Need: 400 pins a year that join a shock absorber to its lever on a robot's rear arm.

The lever is a pair of steel plates, each 6 mm thick with a 12 mm hole. Measured from the middle between them, they fill 11 to 17 on either side. The absorber's eye, bore 12 and 21.7 wide, sits between them and turns about 29 degrees against them as the arm swings.

At the end of its stroke the absorber pushes with 3240 N. Rubber lugs of the track pass on both sides, 22 mm from the middle, so nothing may reach that far, fastenings included. Mud and water get in. The pin must not work its way out, and a workshop has to be able to remove it with hand tools.

With 5 mm a side outside the plates there is no room for a nut on a stud. So I keep the pin short and tap it through with M8: a low button screw in each end, its head wider than the 12 mm hole, traps it and ends 0.5 mm short of the lugs. The eye drags the pin to and fro, which can work a screw loose, so both screws go in with medium-strength thread lock; two hexagon keys still undo them.

The thread makes it a tube, so I check what is left. Between plates whose middles are 28 mm apart, 3240 N on a 21.7 mm wide eye bends it with 14 N m. At 11.94 mm outside and 8 inside that is 104 MPa, comfortable for 42CrMo4. It is turned from bar and zinc plated.

The length is 34.2 mm, 0.1 more than the plates at each end. The screws therefore tighten on the pin and don't squeeze the plates onto the eye.

CAD program (CadQuery, mm):

```python
"""Lever pin. Tapped through; the heads of its two screws keep it in the levers."""

import cadquery as cq

LEVER_U = 11
LEVER_T = 6
LEVER_PIN_D = 12

end = LEVER_U + LEVER_T + 0.1
pin = (
    cq.Workplane("XY")
    .cylinder(2 * end, (LEVER_PIN_D - 0.06) / 2)
    .faces("|Z")
    .edges()
    .chamfer(0.3)
    .faces(">Z")
    .workplane()
    .hole(8)
)

result = pin
```
